Enclose the rim and back of a sander's 230 mm abrasive disc, and carry its tilting table. Measure from the shaft axis and the end of the motor's 80 mm boss, which has four M5 threads on a 64 mm circle, at 45 degrees to the upright. The abrasive's face runs 41.5 mm out, at 2,850 rpm. Behind it the disc's ribs reach back to 23.5 mm out and its 28 mm hub to 4.5 mm, where a 26 mm spacer on the shaft runs on into the boss.

The table tilts 45 degrees about a level axis 43 mm out and 1 mm above the shaft. Trunnions bear on the guard 126 mm to each side, with arc ribs 6 mm wide and 2.5 mm high at 30 mm radius, and M8 clamps 34.2 mm out and 44.2 mm below the shaft. The table takes 50 N up to 150 mm from its axis.

A plastic dust tray closes the underside, on M4 screws 53 mm out, 120 mm aside and 69 mm down. Expect fine dust. 3,000 a year.

The brief asks for a cover and a table support. At 3,000 a year one die casting of A380, powder coated, makes both.

The table's load makes 50 × 0.15 = 7.5 N·m about its axis. Two flat cheeks take it beside the lower half of the ring. The tilt axis lies 1.5 mm in front of the casting, where no pivot pin can stand. Each cheek therefore has an arc groove for the trunnion's rib, 6.7 mm wide so that paint doesn't jam it. At each clamp the cheek thickens to a boss with about 14 mm of M8 thread.

The ring clears the disc by at least 4.5 mm and ends level with the abrasive's face, which covers the rim but leaves the face free. A 4 mm high collar fits over the motor's boss and centres the guard. Underneath it is open for the tray, which a 3 mm lip locates.

The model, in build123d:

```python
"""Disc guard. Its origin is on the shaft's axis, in the face that seats on the motor's boss; x points toward the motor, and z up.

The constants give x from a point on the axis 172 mm nearer the motor; less GUARD_HUB_X, it is the part's own x.
"""

from math import cos, radians, sin, tan
from build123d import *

CUT = Mode.SUBTRACT
RIGHT = (1, 0, 0)
FRONT = (0, -1, 0)
SIDES = (-1, 1)
DIAGONALS = (45, 135, 225, 315)
DRAFT = 1.5
ROOT_R = 1
CLEAR = {4: 4.5, 5: 5.5, 6: 6.6, 8: 9}  # clearance holes, ISO 273
PITCH, TAP_DRILL = {4: 0.7, 5: 0.8, 6: 1, 8: 1.25}, {4: 3.3, 5: 4.2, 6: 5, 8: 6.8}
BOSS_R = 4
BOSS_THREAD = 10
MOTOR_X = -32
SHELL_L = 160
SOCKET = 5
SHIELD_L = 65
BOSS_D = 80
SHIELD_X = [MOTOR_X + s * (SHELL_L / 2 - SOCKET) for s in SIDES]
GUARD_SCREW_R = 32
DISC_X = -212.5
GRIT_T = 1
GUARD_RIBS = (30, 70, 110, 150, 210, 330)
GUARD_FRONT, GUARD_BACK, GUARD_R, GUARD_WALL, GUARD_HALF = -213.5, -188, 124, 4, 126
GUARD_HUB_X, GUARD_FLOOR, CHEEK_TOP = SHIELD_X[0] - SHIELD_L, GUARD_BACK - GUARD_WALL, 5
GUARD_DISH_R, GUARD_COLLAR, GUARD_HOLE = 62, 4, 30
GUARD_VENT = (-6, 6, 109, 116)  # in the top of its back: from y, to y, from z, to z
CHUTE_FRONT, CHUTE_TOP, CHUTE_ENDS = -225, -38, (-110, -95)  # ends: front, back
PLASTIC_T, TRAY_FLOOR = 2.5, (-123, -132.5)
COVER_SCREWS = [(s * 120, -69) for s in SIDES]
TABLE_GAP = 1.5
RIB = 3
TILT = 45
TILT_ENDS = (-2, TILT + 2)  # the table runs past both ends of its scale, so that it can be set true
DISC_PIVOT = (DISC_X - GRIT_T - TABLE_GAP, 1)  # x, z of the table's inner edge
CLAMP_R = 46
CLAMP_ANGLE = -79
CLAMP_BOSS, CLAMP_THREAD = 15, 20  # in the guard
INDEX = (71, 9, 1)
ARC_RIB_R, ARC_RIB_W, ARC_RIB_H, ARC_RIB_ENDS = 30, 6, 2.5, (-125, -45)  # on the trunnion
ARC_GROOVE_ENDS, ARC_PLAY, ARC_DRAFT = (-95, ARC_RIB_ENDS[1] + TILT_ENDS[1]), 0.7, 5  # in the guard; paint takes 0.3 of the play


def polar(r, angle, centre=(0, 0)):
    return (centre[0] + r * cos(radians(angle)), centre[1] + r * sin(radians(angle)))


def closed(edges):
    """The face inside these edges, looking up."""
    face = Face(Wire(edges))
    return face if face.normal_at().Z > 0 else -face


def outline(*corners):
    """A polygon through corners (x, y), or (x, y, radius) where one is rounded."""
    points, runs = [Vector(c[:2]) for c in corners], []
    for i, (point, corner) in enumerate(zip(points, corners)):
        if len(corner) == 2:
            runs.append([point])
            continue
        a, b = ((points[(i + k) % len(points)] - point).normalized() for k in SIDES)
        half, r = radians(a.get_angle(b)) / 2, corner[2]
        runs.append([point + a * (r / tan(half)), point + (a + b).normalized() * (r / sin(half) - r), point + b * (r / tan(half))])
    edges = []
    for run, following in zip(runs, runs[1:] + runs[:1]):
        if len(run) == 3:
            edges.append(Edge.make_three_point_arc(*run))
        if (following[0] - run[-1]).length > 1e-6:
            edges.append(Edge.make_line(run[-1], following[0]))
    return closed(edges)


def window(x0, x1, y0, y1, r=0):
    """A rectangle between two x and two y, with corners of radius r."""
    return outline(*[(x, y, r) if r else (x, y) for x, y in ((x0, y0), (x1, y0), (x1, y1), (x0, y1))])


def sector(r0, r1, a0, a1, centre=(0, 0), round_ends=False):
    """Part of a ring, from angle a0 up to a1."""
    inner, outer = ([polar(r, a, centre) for a in (a0, (a0 + a1) / 2, a1)] for r in (r0, r1))
    ends = []
    for k, angle, way in ((0, a0, -90), (2, a1, 90)):
        tip = polar((r1 - r0) / 2, angle + way, polar((r0 + r1) / 2, angle, centre))
        ends.append(Edge.make_three_point_arc(inner[k], tip, outer[k]) if round_ends else Edge.make_line(inner[k], outer[k]))
    return closed([Edge.make_three_point_arc(*inner), ends[1], Edge.make_three_point_arc(*outer), ends[0]])


def arc_slot(r, width, a0, a1, centre=(0, 0)):
    return sector(r - width / 2, r + width / 2, a0, a1, centre, round_ends=True)


def lean(depth, draft=DRAFT):
    """How far a drafted face leans over this depth."""
    return abs(depth) * tan(radians(draft))


def rod(d, start, end):
    """A cylinder from point to point, for a boss or a hole."""
    way = Vector(end) - Vector(start)
    return Solid.make_cylinder(d / 2, way.length, Plane(start, z_dir=way))


def cone(d, start, end, draft=DRAFT):
    """A boss or a cored hole that is d across at its start, and widens toward its end."""
    way = Vector(end) - Vector(start)
    return Solid.make_cone(d / 2, d / 2 + way.length * tan(radians(draft)), way.length, Plane(start, z_dir=way))


def drafted(face, depth, angle=DRAFT, r=0):
    """A boss, or the room of a pocket, that narrows from the face over depth; its far edges are rounded to r."""
    root = Plane(face.center(), z_dir=face.normal_at() * depth)
    with BuildPart() as part:
        extrude(face, abs(depth), root.z_dir)
        draft(part.faces().filter_by(root, reverse=True), root, angle)
        if r:
            fillet(part.edges().group_by(Axis(root.location))[-1], r)
    return part.part


def creases(part, inside=False):
    """The edges at which two faces of a part meet at an angle; or only its inside corners."""
    normals = {}
    for face in part.faces():
        for edge in face.edges():
            normals.setdefault(edge, []).append(face.normal_at(edge @ 0.5))
    turns = {edge: first.cross(others[0]).dot(edge % 0.5) for edge, (first, *others) in normals.items() if others}
    return ShapeList(edge for edge, turn in turns.items() if (-turn if inside else abs(turn)) > 0.1)


def roots(builder):
    """The inside corners round the feature that was added last."""
    last = builder.edges(Select.LAST)
    return creases(builder, inside=True).filter_by(lambda edge: edge in last)


def tapped(d, start, way, depth):
    """A blind tapped hole, drilled three pitches deeper than its thread."""
    start, way = Vector(start), Vector(way)
    return [rod(d, start, start + way * depth), rod(TAP_DRILL[d], start + way * depth, start + way * (depth + 3 * PITCH[d]))]


def across(x):
    """Sketch plane (y, z) at x; it extrudes to the right."""
    return Plane.YZ.offset(x)


def guard_sockets(side):
    """What a slide forms in each cheek: the groove for the trunnion's rib, and the index of its scale."""
    cheek = Plane((DISC_PIVOT[0] - GUARD_HUB_X, side * GUARD_HALF, DISC_PIVOT[1]), RIGHT, FRONT)
    with BuildPart() as sockets:
        for width, depth, angle, r in ((ARC_RIB_W + ARC_PLAY, ARC_RIB_H + ARC_PLAY / 2, ARC_DRAFT, 0.6), (ARC_RIB_W + 1.4, 0.8, 45, 0)):
            add(drafted(cheek * arc_slot(ARC_RIB_R, width, *ARC_GROOVE_ENDS), side * depth, angle, r))
        with BuildSketch(cheek):
            with PolarLocations(INDEX[0], 1, CLAMP_ANGLE):
                Rectangle(*INDEX[1:])
        extrude(amount=0.5, both=True)
    return sockets.part


def guard_holes():
    """Cored: the vent, and the holes for the shaft and the four screws."""
    places = [(GUARD_HOLE, (0, 0))] + [(CLEAR[5], polar(GUARD_SCREW_R, a)) for a in DIAGONALS]
    vent = drafted(across(GUARD_FLOOR - GUARD_HUB_X) * window(*GUARD_VENT, 1), GUARD_WALL, 2 * DRAFT)
    return [cone(d, (0, *p), (-GUARD_WALL, *p), 2 * DRAFT) for d, p in places] + [vent]


def guard_clamps():
    """Where the two table clamps screw in, and which way."""
    x, z = polar(CLAMP_R, CLAMP_ANGLE, DISC_PIVOT)
    return [((x - GUARD_HUB_X, s * GUARD_HALF, z), (0, -s, 0)) for s in SIDES]


def guard_casting():
    front, floor, back, chute = (x - GUARD_HUB_X for x in (GUARD_FRONT, GUARD_FLOOR, GUARD_BACK, CHUTE_FRONT))
    bore, inner, seat = GUARD_R - GUARD_WALL - 0.5, GUARD_HALF - GUARD_WALL + 0.5, BOSS_D / 2 + 0.1
    (clamp_x, _, clamp_z), _ = guard_clamps()[0]
    sill = clamp_z - 8
    with BuildPart() as guard:
        # ring and dish; the collar centres them on the end shield's boss
        with BuildSketch():
            add(outline((front, 0), (front, GUARD_R - lean(front - floor), 1), (floor, GUARD_R), (back, GUARD_R - lean(GUARD_WALL), 3), (back, GUARD_DISH_R, 4),
                        (0, seat + 3.6, 2), (GUARD_COLLAR, seat + 3.4, 1), (GUARD_COLLAR, seat + 0.25), (0, seat, 0.8), (0, 0)))
        revolve(axis=Axis.X)
        # square lower half: the back of the dust tray, and flat cheeks for the trunnions
        add(drafted(across(floor) * outline(*tray_floor(), (GUARD_HALF, CHEEK_TOP), (-GUARD_HALF, CHEEK_TOP)), GUARD_WALL, DRAFT / 2))
        for s, end in zip(SIDES, CHUTE_ENDS):
            with BuildSketch(Plane.XZ):
                add(outline((floor, CHEEK_TOP), (front, CHEEK_TOP - lean(front - floor)), (front, CHUTE_TOP + lean(chute - front), 1.5), (chute, CHUTE_TOP),
                            (chute, end + lean(chute - floor)), (floor, end)))
            extrude(amount=-s * GUARD_HALF)
        with BuildSketch():
            add(outline((front, 0), (front, bore + lean(front - floor)), (floor, bore, 2), (floor, GUARD_DISH_R - 2, 6), (-GUARD_WALL, seat + 1, 2), (-GUARD_WALL, 0)))
        revolve(axis=Axis.X, mode=CUT)
        for half, low, high, end in ((inner, -2 * GUARD_R, 0, front), (inner, -2 * GUARD_R, sill, floor), (inner - 1.5, sill + CLAMP_BOSS, 0, floor - RIB)):
            add(drafted(across(chute) * window(-half, half, low, high, 3), end - chute, r=1.5), mode=CUT)
        # ribs, the lip that locates the tray, bosses for its screws, and pockets behind all four threads
        ribs = [Rot(0, 0, angle) * window(GUARD_DISH_R + 2, bore - GUARD_WALL, -GUARD_WALL / 2, GUARD_WALL / 2, 1.8) for angle in GUARD_RIBS]
        lip = outline(*[(*corner, 1.2) for corner in (*tray_floor(PLASTIC_T + 0.5, 8), *tray_floor(PLASTIC_T + 0.5 + RIB, 8)[::-1])])
        add([drafted(across(floor) * face, -RIB, 3 * DRAFT) for face in (*ribs, lip)] + [cone(2 * BOSS_R, (chute, *p), (floor, *p)) for p in COVER_SCREWS])
        fillet(roots(guard), 0.8)
        for s in SIDES:
            pocket = window(s * (inner - 8), s * (inner - 0.5), sill + 3.5, sill + CLAMP_BOSS, 2.5)
            add(drafted(across(back) * pocket, clamp_x + 8 - back, 2 * DRAFT, ROOT_R), mode=CUT)
        add([cone(BOSS_R, (chute + 2 * BOSS_THREAD, *p), (back, *p), 2 * DRAFT) for p in COVER_SCREWS], mode=CUT)
        add([*guard_holes(), *[guard_sockets(s) for s in SIDES]], mode=CUT)
    return guard.part


def tray_floor(above=0, inset=0):
    """(y, z) of both ends of the dust tray's sloping underside, or of a line above it."""
    return [(s * (GUARD_HALF - inset), z + above) for s, z in zip(SIDES, TRAY_FLOOR)]


with BuildPart() as guard:
    add(guard_casting())
    add([rod(8, point, Vector(point) + Vector(way) * CLAMP_THREAD) for point, way in guard_clamps()], mode=CUT)
    add([hole for p in COVER_SCREWS for hole in tapped(4, (CHUTE_FRONT - GUARD_HUB_X, *p), RIGHT, BOSS_THREAD)], mode=CUT)

result = guard.part
```
